- Screens the loop of a cable chain at the back of a robot's lift, and rises with it.
- Datum: the lift cap's rear face, its top, and the lift's centre line.
- The cap has M4 nuts 120 and 190 right of centre, 20 down.
- Chain loop: 265 to 327 right, its top 50 down, starting 1 in front of the datum face.
- A fixed panel's top edge lies 225 down when the lift is closed. At least 25 must stay open there for a finger.
- A soft rubber skirt is glued outside over the screen's lowest 20, with a notch round the foot of the height sensor. It hangs 23 into that gap to hide it, and folds away from a finger.
- A fixed wall stands 348 right.
- A height sensor sits outside, 190 right and 155 down, on two M4 screws 56 apart; its lead goes inside.
- Nothing may stand above the cap.
- Make 200 a year.

This is a light screen that moves, so it is one laser-cut piece of 2 mm DC01 with a single bend: a rear face 235 wide and 193 high, and a side leg of 66.

The rear face lies flat on the cap and so clears the chain by 1 mm. It reaches 335 right, which leaves 6 mm inside to the chain and 13 mm outside to the fixed wall. The leg closes the flank of the rear chain run and stiffens the end that overhangs the screws by 145 mm.

The lower edge ends 197 down, 28 above the fixed panel, so a finger is not crushed when the lift closes. Two screws carry its 0.9 kg. Pressed-in nuts hold the sensor, since 2 mm is too thin for an M4 thread. Beside them a 20 mm hole takes the lead in a grommet. The edges are broken by tumbling.

CAD program (FreeCAD, mm):

```python
"""Chain hood. x runs right from the lift's centre line, y to the front, z up; the cap's rear face lies at y = -54, its top at z = 1750."""

import FreeCAD as App
import Part
from FreeCAD import Vector

CLEAR = {2.5: 2.9, 3: 3.4, 4: 4.5, 5: 5.5, 6: 6.6, 8: 9, 10: 11}
CLINCH_HOLE = {3: 4.2, 4: 5.4}
Y, Z = Vector(0, 1, 0), Vector(0, 0, 1)
TOP = 1750
SKIN = 2
FINGER_GAP = 28  # where the stage closes on the mast; ISO 13854 asks 25, and a soft skirt hides the gap
MAST_Y = (-44, -4)
STAGE_Z = (690, 1686)
MAST_HEAD_Z = (1420, 1525)
CHAIN_HOOD_Z = MAST_HEAD_Z[1] + FINGER_GAP
MAST_HEAD_T = 10
LIFT_MOTOR = (167, 38)
CAP_Y = (-54, 94)
CHAIN_PANEL_Y = MAST_Y[0] - MAST_HEAD_T
CHAIN_X = (265, 327)
CHAIN_PANEL_X = (100, CHAIN_X[1] + 8)
EAR_L = 12
SENSOR_BOX = (30, 44, 20)


def holes(shape, places, d, depth):
    """Holes drilled to the front from places on a rear face."""
    return shape.cut([Part.makeCylinder(d / 2, depth, place, Y) for place in places])


def round_upright(shape, x, y, r):
    """Fillet the upright edge at (x, y)."""
    edges = [e for e in shape.Edges
             if all(abs(v.X - x) < 1e-4 and abs(v.Y - y) < 1e-4 for v in e.Vertexes)]
    return shape.makeFillet(r, edges)


def bent(path, t, z, length):
    """Sheet of thickness t, bent once from +x to +y along a path, with inside radius t."""
    (x0, y0), (x1, _), (_, y1) = path
    corners = [(x0, y0), (x1, y0), (x1, y1), (x1 - t, y1), (x1 - t, y0 + t), (x0, y0 + t), (x0, y0)]
    outline = Part.makePolygon([Vector(x, y, z) for x, y in corners])
    sheet = Part.Face(outline).extrude(Z * length)
    sheet = round_upright(sheet, x1, y0, 2 * t)
    return round_upright(sheet, x1 - t, y0 + t, t)


REAR_PANEL_SCREWS = [Vector(x, CAP_Y[0], 1730) for x in (120, 190)]
HEIGHT_SENSORS = [Vector(x, CHAIN_PANEL_Y - SKIN, z) for x, z in ((190, 1595), (230, 1490))]  # on the stage and on the mast; both measure to the ceiling
SENSOR_CABLE_HOLE = Vector(LIFT_MOTOR[0] - 8, CHAIN_PANEL_Y - SKIN, STAGE_Z[1] - 91)


def ears(size):
    return [Vector(0, 0, side * (size[1] + EAR_L) / 2) for side in (-1, 1)]


hood = bent([(CHAIN_PANEL_X[0], CHAIN_PANEL_Y - SKIN), (CHAIN_PANEL_X[1], CHAIN_PANEL_Y - SKIN), (CHAIN_PANEL_X[1], 10)], SKIN, CHAIN_HOOD_Z, TOP - 4 - CHAIN_HOOD_Z)
hood = holes(hood, [place - Y * SKIN for place in REAR_PANEL_SCREWS], CLEAR[4], SKIN)
hood = holes(hood, [HEIGHT_SENSORS[0] + ear for ear in ears(SENSOR_BOX)], CLINCH_HOLE[4], SKIN)
hood = holes(hood, [SENSOR_CABLE_HOLE], 20, SKIN)

result = hood
Part.show(result)
```
